Turn a shaft's half turn into 40 mm of lift. The shaft is 30 in diameter, with a DIN 6885 key 8 x 7 x 20, and a roller on your part raises one corner of a 1000 kg load.

Along the shaft, count from the end of a 38 sleeve that your part butts against. The roller is a 75 x 115 x 20 ball bearing, whose middle must lie at 13. The shaft ends at 23, where a screwed cap closes the stack. The bearing's inner ring has a shoulder 88 across.

The worst corner load is 3.9 kN, always vertical, and the shaft turns at 10 rpm. The surroundings are dusty but dry. Parts must be exchangeable on site. 1600 a year.

Forty millimetres of lift means a throw of 20, so the bore sits 20 off the bearing seat's centre. With a 30 shaft that leaves 2.5 mm of wall on the thin side. The keyway is therefore cut toward the thick side.

The part is turned from C45 bar. The offset bore is then drilled and bored on a mill, the keyway broached and the seat ground. The seat is 75.02, a light press for an inner ring that carries the load. Its 1 mm lead-in starts the bearing straight.

A collar 3 thick and 83 across stops the ring and puts the roller's middle at 13. It stays below the ring's 88 shoulder, clear of the seals and outer ring. Total length is 23, level with the shaft's end.

The key passes 3.9 kN x 20 mm = 78 N m. On its 12 mm straight length and 3 mm of height, that is about 144 MPa, which C45 bears.

The model, in build123d:

```python
"""Eccentric. The bearing seat lies about z; the shaft passes THROW to its -x side, and the key toward the thick side."""

import math
from build123d import *

THROW = 20
ROLLER_BORE = 75
ROLLER_W = 20
SHAFT_D = 30
COLLAR_D = 83
COLLAR_T = 3
ECCENTRIC_L = COLLAR_T + ROLLER_W
END_KEY = (8, 7, 20)
KEY_SEAT = {5: (3, 2.3), 6: (3.5, 2.8), 8: (4, 3.3)}  # DIN 6885: depth in the shaft and in the hub
LEAD_IN = 0.5
BEARING_PRESS = 0.02
DOWN = (0, 0, -1)


def rounded_corner(before, corner, after, radius):
    """Start, middle and end of the arc that rounds a corner."""
    a, b = (before - corner).normalized(), (after - corner).normalized()
    half = math.acos(max(-1, min(1, a.dot(b)))) / 2
    return corner + a * (radius / math.tan(half)), corner + (a + b).normalized() * (radius / math.sin(half) - radius), corner + b * (radius / math.tan(half))


class Contour(BaseSketchObject):
    """A closed outline through corners (x, y), or (x, y, radius) where they are round."""

    def __init__(self, *corners, mode=Mode.ADD):
        points = [Vector(c[0], c[1]) for c in corners]
        arcs = [rounded_corner(points[k - 1], p, points[(k + 1) % len(points)], c[2]) if len(c) > 2 else (p,) for k, (p, c) in enumerate(zip(points, corners))]
        edges = []
        for arc, following in zip(arcs, arcs[1:] + arcs[:1]):
            if len(arc) == 3:
                edges.append(Edge.make_three_point_arc(*arc))
            if (following[0] - arc[-1]).length > 1e-6:
                edges.append(Edge.make_line(arc[-1], following[0]))
        super().__init__(Face(Wire(edges)), mode=mode)


def block(x, y, z, mode=Mode.ADD):
    """In a part: a box between two x, two y and two z."""
    with Locations((sum(x) / 2, sum(y) / 2, sum(z) / 2)):
        Box(abs(x[1] - x[0]), abs(y[1] - y[0]), abs(z[1] - z[0]), mode=mode)


def turned(profile, mode=Mode.ADD):
    """In a part: a profile of (diameter, z) revolved about z."""
    with BuildSketch(Plane.XZ) as section:
        Contour(*[(d / 2, z) for d, z in profile])
    revolve(section.sketch, Axis.Z, mode=mode)


def hub_keyway(diameter, key, span):
    block((0, diameter / 2 + KEY_SEAT[key[0]][1]), (-key[0] / 2, key[0] / 2), span, Mode.SUBTRACT)


ROLLER_SEAT = ROLLER_BORE + BEARING_PRESS  # m5, ground
ECCENTRIC_PROFILE = [(ROLLER_SEAT - 2, ECCENTRIC_L), (ROLLER_SEAT, ECCENTRIC_L - 1), (ROLLER_SEAT, COLLAR_T), (COLLAR_D - 1, COLLAR_T), (COLLAR_D, COLLAR_T - LEAD_IN),
                     (COLLAR_D, 0)]

with BuildPart() as eccentric:
    turned([(0, ECCENTRIC_L), *ECCENTRIC_PROFILE, (0, 0)])
    with Locations(Plane((-THROW, 0, 0), z_dir=DOWN)):
        CounterSinkHole(SHAFT_D / 2 + 0.01, SHAFT_D / 2 + LEAD_IN, counter_sink_angle=90)
    with Locations((-THROW, 0, 0)):
        hub_keyway(SHAFT_D, END_KEY, (0, ECCENTRIC_L))

result = eccentric.part
```
